Please design the pivot hub of a rocker arm that carries one driven wheel and one caster of a mobile robot. It swings 2.5° each way on a fixed 19.05 mm shaft.

Two flanged bronze bushes run on the shaft. Each is 25.4 mm outside and 16 mm long, with a 1.5 mm flange. The rocker is a 9.53 mm steel plate with a 38.4 mm hole. Take the shaft support's face as datum: the plate's near face lies 15.75 mm outward, and a clamp collar, set at assembly, leaves up to 47 mm in all for hub, flanges and play.

The pivot carries 800 N, doubled over bumps, acting up to 50 mm outboard of the hub's middle. Quantity: 120 a year.

Because the load hangs outboard, the hub has to resist tipping, so length matters more than wall. I make it 40 mm long. With two 1.5 mm flanges that takes 43 of the 47 mm, and the collar is set to leave 0.25 mm of play at each end.

The bushes' centres are then 24 mm apart. Tipping adds 800 × 50 / 24 = 1667 N to the outer bush's 400 N. On 19 × 16 mm that is 6.8 N/mm², or 14 over bumps, which suits bronze.

The hub is turned from S235 bar, which welds to the rocker plate. Its 38 mm outside slips into the 38.4 mm hole and leaves a 6.3 mm wall. Welding would pull a finished bore out of round, so the 25.4 mm bore is cut to size afterwards. Chamfers of 0.5 mm lead the bushes in.

CAD program (build123d, mm):

```python
"""Rocker hub."""

from functools import cache
from math import radians, sin, tan
from build123d import *

LEAD_IN = 0.5


def outline(points, plane=Plane.XY):
    """A closed outline through (x, y) or (x, y, corner radius)."""
    corners = []
    for before, here, after in zip([points[-1], *points], points, [*points[1:], points[0]]):
        p, radius = Vector(here[:2]), here[2] if len(here) > 2 else 0
        a, b = (Vector(before[:2]) - p).normalized(), (Vector(after[:2]) - p).normalized()
        half = radians(a.get_angle(b)) / 2
        corners.append((p + a * radius / tan(half), p + (a + b).normalized() * radius * (1 / sin(half) - 1), p + b * radius / tan(half)) if radius else (p, None, p))
    with BuildSketch(plane) as sketch:
        with BuildLine():
            for (start, middle, end), following in zip(corners, [*corners[1:], corners[0]]):
                if middle is not None:
                    ThreePointArc(start, middle, end)
                if (following[0] - end).length > 1e-6:
                    Line(end, following[0])
        make_face()
    return sketch.sketch


def turned(profile, plane=Plane.XZ, mode=Mode.ADD):
    """Revolves (radius, height) points about the plane's upright axis."""
    revolve(outline(profile, plane), Axis(plane.origin, plane.y_dir), mode=mode)


def tube(bore, outside, z0, z1):
    return [(bore / 2, z0), (outside / 2, z0), (outside / 2, z1), (bore / 2, z1)]


ROCKER_HUB_L = 40
BUSH_D = 25.4


def rocker_hub(bore):
    with BuildPart() as hub:
        turned(tube(0, 38, 0, ROCKER_HUB_L))
        chamfer(hub.edges().filter_by(GeomType.CIRCLE), LEAD_IN)
        mouth, depth = BUSH_D / 2 + LEAD_IN, (BUSH_D - bore) / 2 + LEAD_IN
        turned([(0, 0), (mouth, 0), (bore / 2, depth), (bore / 2, ROCKER_HUB_L - depth), (mouth, ROCKER_HUB_L), (0, ROCKER_HUB_L)], mode=Mode.SUBTRACT)
    return hub.part


@cache
def make_rocker_hub():
    """Along the shaft, z pointing outward: z = 0 is the hub's inner end, 1.75 mm from the shaft support's face, and the plate's near face lies at z = 14.
    Its bore is finished after welding."""
    return rocker_hub(BUSH_D)


result = make_rocker_hub()
```
